- Job: the fixed cross shaft under a tracked harvester's frame. A levelling crank swings on each end.
- Datum: the middle of the shaft's length, on its axis.
- Two hanger plates, 20 thick with bores of 104.4, hold it rigidly to the frame. Their outer faces lie 190 either side of the datum.
- Each crank has a greased bronze bush of 50.15 bore, in a hub that reaches from 255 to 325 from the datum.
- A disc, 120 across and 8 thick, keeps each crank on. One M16 x 45 bolt through its middle goes into the shaft.
- Worst load: 75 kN across the axis at 290 from the datum, when one crank carries its whole side.
- Slow swinging, in mud and water.
- 300 a year.

The hangers and bushes fix two diameters, so the shaft is stepped: 104 in the middle and 50 at the ends. It is turned from S355 bar, which welds well to the hangers.

At the step, 75 kN acts 35.5 mm out: 2.66 kN m on a 50 journal is 217 MPa, under the yield of about 295 MPa that S355 has in bar this thick. At the hanger's outer face the lever is 100 mm, but the 104 diameter brings the stress down to 68 MPa.

The 217 MPa leaves out the notch. A sharp inside corner at the step would raise the stress there threefold or more, so cracks could start as the load comes and goes. This corner therefore has a radius of 3, which brings the rise down to about twofold. The hub leaves only 0.5 mm beside the step, so the radius is sunk into the step's face: a round-bottomed groove next to the journal, 3 deep and 6 wide. The face outside the groove still stops the hub.

Twofold still means 434 MPa at the corner under the worst load, which is over the yield. S355 bears that now and then, but some ten thousand such loads can crack it. The radius is therefore enough only if the worst load stays rare, and this must be counted on a first machine. If it comes more often, the shaft must be made of quenched and tempered 42CrMo4, which yields at about 550 MPa in bar this thick, and be preheated for welding to the hangers.

The step also serves as the inner stop for the hub. It lies 254.5 from the middle and the shaft ends at 325.5, so each journal is 71 long for a hub of 70. The end disc therefore tightens against the shaft and leaves the crank 1 mm of play. Each end has an M16 thread, 41 deep, for the disc's bolt.

CAD program (CadQuery, mm):

```python
"""Crank shaft."""

import cadquery as cq

PITCH = {3: 0.5, 4: 0.7, 5: 0.8, 6: 1, 8: 1.25, 10: 1.5, 12: 1.75, 16: 2, 20: 2.5}

CRANK_Y = 290
REAR_SHAFT_R = 52
GROOVE_R = 3  # of the groove in each step's face, which rounds the corner beside the journal clear of the hub
JOURNAL_R = 25
CHAMFER = 1
STEP = CRANK_Y - 35.5
END = CRANK_Y + 35.5
KEEPER_T = 8
BOLT_SIZE, BOLT_LENGTH = 16, 45


def tapped_holes(body, size, length):
    """Threads at their major diameter, two pitches past the screw's tip, with the core hole two pitches deeper."""
    pitch = PITCH[size]
    for end in (">Z", "<Z"):
        for d, depth in ((size, length + 2 * pitch), (size - pitch, length + 4 * pitch)):
            body = body.faces(end).workplane(origin=(0, 0, 0)).hole(d, depth)
    return body


def make_crank_shaft():
    shaft = (
        cq.Workplane("XZ")
        .moveTo(0, -END)
        .lineTo(JOURNAL_R - CHAMFER, -END)
        .lineTo(JOURNAL_R, -END + CHAMFER)
        .lineTo(JOURNAL_R, -STEP)
        .threePointArc((JOURNAL_R + GROOVE_R, -STEP + GROOVE_R), (JOURNAL_R + 2 * GROOVE_R, -STEP))
        .lineTo(REAR_SHAFT_R - CHAMFER, -STEP)
        .lineTo(REAR_SHAFT_R, -STEP + CHAMFER)
        .lineTo(REAR_SHAFT_R, STEP - CHAMFER)
        .lineTo(REAR_SHAFT_R - CHAMFER, STEP)
        .lineTo(JOURNAL_R + 2 * GROOVE_R, STEP)
        .threePointArc((JOURNAL_R + GROOVE_R, STEP - GROOVE_R), (JOURNAL_R, STEP))
        .lineTo(JOURNAL_R, END - CHAMFER)
        .lineTo(JOURNAL_R - CHAMFER, END)
        .lineTo(0, END)
        .close()
        .revolve(360, (0, 0), (0, 1))
    )
    return tapped_holes(shaft, BOLT_SIZE, BOLT_LENGTH - KEEPER_T)


result = make_crank_shaft()
```
